- The visible neck of a humanoid robot: it turns with the head and hides the drive inside.
- Datum: output face of the neck's turning actuator, z = 0, z up.
- Actuator: case 44 across, below z = 0. The output has a 12.97 spigot standing 2.5 up, four M3 threads on a 24 circle, and on that circle, midway between two threads, a slip hole for a 3 mm dowel. The head's cables come up through its 8 mm bore.
- The dowel must be fast in this part, because pressing it into the actuator would harm its bearing.
- The head's bracket is clamped on top by the same screws, has a slip hole for the same dowel, and stays within 29 of the axis.
- Torque: 14 N m at most.
- To be hidden: from the collar's floor at z = -37 to the head's lower edge at z = 42. The head's opening is 78 wide; at the back it reaches up to z = 66, because the head tilts 25° back.
- 30 a year.

Round, on show and clamped between two flanges: that calls for a turned part. I use 6061 and leave it bright.

A 6 mm web sits between actuator and bracket. Below it a 67 mm bore passes over the actuator's case; above it a 65 mm bore clears the bracket. The outside is 72 mm, stepping to 70 at z = 36, which leaves 4 mm a side in the head's opening. The sleeve runs from z = -34, 3 mm above the collar's floor, to z = 47, which is inside the head at the sides. At the back 19 mm stay open below the head's edge, and the bracket shows there. A sleeve that filled this would be hit: as the head tilts back, that edge comes down to z = 52 over the sleeve's rim.

The dowel hole is 2.98 mm, so the pin is pressed into the bare sleeve. If the screws slipped, 14 N m at 12 mm would put 1,167 N on it, or 65 MPa over the 6 mm web.

The centre bore is turned but the dowel hole is made in another set-up. The bore is therefore 13.05 mm, loose enough for the two to miss each other slightly.

The model, in CadQuery:

```python
"""Neck sleeve. z = 0 lies on the yaw actuator's output."""

import cadquery as cq

NECK_Z = 1506
CLEAR = {2: 2.4, 2.5: 2.9, 3: 3.4, 4: 4.5, 5: 5.5, 6: 6.6, 8: 9}
GRIP = 0.02

# one dowel on the bolt circle, at -x, clocks it and shares its torque
SERVO_OUT = dict(circle=24, screw=3, count=4, pilot=13, pin=3)

NECK_WEB = 6
NECK_D, NECK_LOW, NECK_HIGH, NECK_LINE = 72, 1472, 1553, 1542
NECK_PILOT = SERVO_OUT["pilot"] + 0.05
CHAMFER = 0.5

low, high, line = NECK_LOW - NECK_Z, NECK_HIGH - NECK_Z, NECK_LINE - NECK_Z

sleeve = (
    cq.Workplane("XZ")
    .polyline([
        ((NECK_D - 5) / 2, low),
        (NECK_D / 2 - CHAMFER, low),
        (NECK_D / 2, low + CHAMFER),
        (NECK_D / 2, line),
        ((NECK_D - 2) / 2, line),
        ((NECK_D - 2) / 2, high - CHAMFER),
        ((NECK_D - 2) / 2 - CHAMFER, high),
        ((NECK_D - 7) / 2, high),
        ((NECK_D - 7) / 2, NECK_WEB),
        (NECK_PILOT / 2, NECK_WEB),
        (NECK_PILOT / 2, CHAMFER),
        (NECK_PILOT / 2 + CHAMFER, 0),
        ((NECK_D - 5) / 2, 0),
    ])
    .close()
    .revolve(360, (0, 0, 0), (0, 1, 0))
)

# Four stand at 45 degrees, clear of the dowel.
screws = (
    cq.Workplane("XY")
    .polarArray(SERVO_OUT["circle"] / 2, 45, 360, SERVO_OUT["count"])
    .circle(CLEAR[SERVO_OUT["screw"]] / 2)
    .extrude(NECK_WEB)
)
pin = (
    cq.Workplane("XY")
    .center(-SERVO_OUT["circle"] / 2, 0)
    .circle((SERVO_OUT["pin"] - GRIP) / 2)
    .extrude(NECK_WEB)
)

result = sleeve.cut(screws).cut(pin)
```
